One part has to hold down a bearing stack and carry the motor that turns a soldering robot's iron.

Datum: the iron's axis at x = y = 0; z = 0 on top of the bearing's outer ring.

- Outer ring 32 across, 0.3 proud of its housing. A 19 mm collar turns inside and must stay free.
- Housing: x = ±25, y = -27 to 22, M3 threads at x = ±19.5, y = -21.5 and 16.
- NEMA 17 motor hanging below: shaft at (47, -35), pilot 22, M3 threads on a 31 mm square. At least 2 mm of outward travel along x for belt tension; belt pull 71 N.
- Sensor post on top: M3 from below at x = ±5, y = -37.
- Room: x = -38 to 84, y = -73 to 22, where the face of the slide that carries the housing stands behind the plate and moves with it.
- 200 a year, indoors.

The housing stands 0.3 mm below the ring, so whatever lies on top clamps the bearings as soon as its screws are tight. The plate therefore needs a flat underside and a hole smaller than the ring. I mill it from 6061 plate and anodise it.

The hole is 28 mm: it leaves a 2 mm wide band on the ring and 4.5 mm round the turning collar. At 6 mm thick, an M3 × 12 screw still has about 6 mm for the housing.

The motor's pilot and its four screws run in slots with 3 mm of travel. They allow 0.5 mm inward and 2.5 mm outward. More inward travel would bring the 42 mm motor body against the housing, which is only 1 mm away at the nominal position.

The outline spreads from the housing to the motor, with 4 mm corners. It stops at y = 21, 1 mm clear of the slide behind.

The model, in build123d:

```python
"""R motor plate. Clamps the bearings' outer rings, and carries the R motor in slots, for the belt's tension"""

from build123d import *

UP = (0, 0, 1)
RIGHT = (1, 0, 0)
BACK = (0, 1, 0)
CUT = Mode.SUBTRACT


def grid(xs, ys):
    return [(x, y) for x in xs for y in ys]


def square(pitch, x=0, y=0):
    return grid((x - pitch / 2, x + pitch / 2), (y - pitch / 2, y + pitch / 2))


def level(spots, z):
    return [(x, y, z) for x, y in spots]


CLEAR = {3: 3.4, 4: 4.5, 5: 5.5, 6: 6.6, 8: 9}  # ISO 273
BLOCK_TOP = 16
CARRIAGE_T = 8
CARRIAGE_TOP = BLOCK_TOP + CARRIAGE_T
NEMA17 = 42
NEMA17_HOLES = 31
NEMA17_PILOT = 22
BEAM_FACE = 157
X_CHEEK_TOP = 36
Z_PLATE_T = 10
HEAD_Y = BEAM_FACE - X_CHEEK_TOP - Z_PLATE_T
R_Y = 65
R_HOUSING = ((-25, 25), (-27, HEAD_Y - CARRIAGE_TOP - R_Y), 70)
R_LIP_D = 28
R_CAP_SCREWS = grid((-19.5, 19.5), (-21.5, 16))
R_PLATE_T, R_MOTOR, R_ADJUST = 6, (47, -35), 3
R_POST_Y, R_POST_SCREWS = (-42, -32), grid((-5, 5), (-37,))


def on(point, way=UP):
    across = RIGHT if abs(way[0]) < 0.01 else BACK
    return Location(Plane(point, x_dir=across, z_dir=way))


def holes(points, way, d, depth):
    with Locations(*[on(p, way) for p in points]):
        Cylinder(d / 2, depth, align=(Align.CENTER, Align.CENTER, Align.MAX), mode=CUT)


(left, right), (_, rear), _ = R_HOUSING
mx, my = R_MOTOR
reach = NEMA17 / 2 + R_ADJUST
outline = [(left, rear - 1), (left, R_POST_Y[0] - 1), (mx - reach - 8, R_POST_Y[0] - 1), (mx - reach, my - reach + 2), (mx + reach, my - reach + 2), (mx + reach, my + reach - 2), (right + 6, rear - 1)]
with BuildPart() as plate:
    with BuildSketch() as shape:
        Polygon(*outline, align=None)
        fillet(shape.vertices(), 4)
        Circle(R_LIP_D / 2, mode=CUT)
        with Locations((mx + R_ADJUST / 2 - 0.5, my)):
            SlotCenterToCenter(R_ADJUST, NEMA17_PILOT + 0.2, mode=CUT)  # NEMA 17
            with Locations(*square(NEMA17_HOLES)):
                SlotCenterToCenter(R_ADJUST, CLEAR[3], mode=CUT)
    extrude(amount=R_PLATE_T)
    holes(level(R_CAP_SCREWS + R_POST_SCREWS, R_PLATE_T), UP, CLEAR[3], R_PLATE_T)

result = plate.part
```
